A 6 mm signal lead rises straight out of a servo motor's encoder cover, and this piece holds it there and presses its seal. Count from the lead's axis, y rearward, and up from a level seat that is 19.2 mm wide and runs from y = -6.6 to 9.6. The lead comes up through a 7.4 mm hole in this seat. The rubber seal round the lead is 9 mm across and 3.7 high, and should be squeezed to 3.0. On top of it the lead carries a crimped hexagon ring, 7.6 mm across flats and 4 long, which must hold against pull, push and twist. M2 threads, 3.5 mm deep, are at x = ±6.8, y = 5.3. It sits in 40 °C air on a hot motor. We need 60,000 a year.

Seal and ring are stacked on the lead, so one boss inside the block deals with both. Its underside, 3.0 mm above the seat, squeezes the seal by a fifth. A hexagonal pocket in it, from 3 to 7 mm and 0.1 mm wider than the ring, stops twist; the 2 mm roof above stops pull, and the seal closes the pocket from below. Push presses the ring onto the seal, which the cover backs; the ring is too wide for the cover's 7.4 mm hole. The lead leaves through a 6.3 mm hole.

Both screws stand behind the lead, so the seal's push tries to tip the block up in front. The block therefore reaches back to y = 9, where its rear edge bears on the seat 3.7 mm behind the screws. That makes it 18 × 15 × 9 mm. The screws seat at 5.2 mm in pockets open to the sides, and M2 × 8 screws enter the cover by 2.8 mm, short of the thread's end.

It is moulded in glass-filled PBT, which keeps its stiffness on a hot motor. The space round the boss is hollowed, to even out the walls.

The part in CadQuery (millimetres):

```python
"""Encoder outlet block."""

import math
import cadquery as cq

MOULD_DRAFT = 1
MOULD_R = 0.4  # inside corners
THREADS = {2: (0.4, 1.6, 2.4), 2.5: (0.45, 2.05, 2.9), 3: (0.5, 2.5, 3.4)}
LEAD_PLAY = 0.3  # of the leads in their blocks
RING_PLAY = 0.1  # of the crimp rings in their pockets
BLOCK_WALL = 1.5
ENCODER_CABLE_D = 6
ENCODER_RING = (5.3, 7.6, 4)  # as crimped: bore, across flats, length
ENCODER_BLOCK = (18, 15, 9)
ENCODER_BLOCK_R = 1.8
ENCODER_BLOCK_SHIFT = 1.5  # its middle lies behind the cable
ENCODER_SCREWS = ((-6.8, 5.3), (6.8, 5.3))
ENCODER_SCREW_SEAT = 5.2
ENCODER_POCKET_R = 2.3
GROMMET_SEAT_H = 3
GROMMET_BOSS = (11.2, 10)


def encoder_block_outline():
    return cq.Sketch().rect(ENCODER_BLOCK[0], ENCODER_BLOCK[1]).vertices().fillet(ENCODER_BLOCK_R)


ENCODER_ROOF_H = ENCODER_BLOCK[2] - BLOCK_WALL
ENCODER_ROOM = [(7.5, -4.7), (7.5, 1.8), (5.4, 1.8), (3.3, 3.9), (3.3, 7.5)]  # half of the hollow, round the screw's column


def encoder_block_blank():
    """The block's outside, before it is hollowed."""
    blank = (
        cq.Workplane("XY", origin=(0, ENCODER_BLOCK_SHIFT, 0))
        .placeSketch(encoder_block_outline())
        .extrude(ENCODER_BLOCK[2], taper=MOULD_DRAFT)
        .edges(">Z")
        .fillet(0.6)
    )
    pockets = (
        cq.Workplane("XY", origin=(0, 0, ENCODER_SCREW_SEAT))
        .pushPoints([(math.copysign(abs(x) + 2, x), y) for x, y in ENCODER_SCREWS])
        .slot2D(4 + 2 * ENCODER_POCKET_R, 2 * ENCODER_POCKET_R)
        .extrude(ENCODER_BLOCK[2], taper=-MOULD_DRAFT)
    )
    return blank.cut(pockets)


hollow = (
    cq.Workplane("XY")
    .polyline(ENCODER_ROOM + [(-x, y) for x, y in ENCODER_ROOM[::-1]])
    .close()
    .extrude(ENCODER_ROOF_H, taper=MOULD_DRAFT / 2)
    .edges("not <Z")
    .fillet(MOULD_R)
)
# a boss round the lead presses on the gasket
boss = (
    cq.Workplane("XY", origin=(0, 0, GROMMET_SEAT_H))
    .rect(*GROMMET_BOSS)
    .extrude(ENCODER_ROOF_H, taper=-MOULD_DRAFT)
)
hollow = hollow.cut(boss)

screw_holes = (
    cq.Workplane("XY")
    .pushPoints(ENCODER_SCREWS)
    .circle(THREADS[2][2] / 2)
    .extrude(ENCODER_SCREW_SEAT, taper=MOULD_DRAFT / 2)
)

# the crimp ring's pocket, which the gasket closes
ring_flats = ENCODER_RING[1] + RING_PLAY + 2 * ENCODER_RING[2] * math.tan(math.radians(MOULD_DRAFT / 2))
ring_pocket = (
    cq.Workplane("XY", origin=(0, 0, GROMMET_SEAT_H))
    .polygon(6, ring_flats / math.cos(math.pi / 6))
    .extrude(ENCODER_RING[2], taper=MOULD_DRAFT / 2)
)

cable_hole_h = ENCODER_BLOCK[2] - GROMMET_SEAT_H
cable_hole = (
    cq.Workplane("XY", origin=(0, 0, GROMMET_SEAT_H))
    .circle((ENCODER_CABLE_D + LEAD_PLAY) / 2 + cable_hole_h * math.tan(math.radians(MOULD_DRAFT)))
    .extrude(cable_hole_h, taper=MOULD_DRAFT)
)

result = encoder_block_blank().cut(hollow).cut(screw_holes).cut(ring_pocket).cut(cable_hole)
```
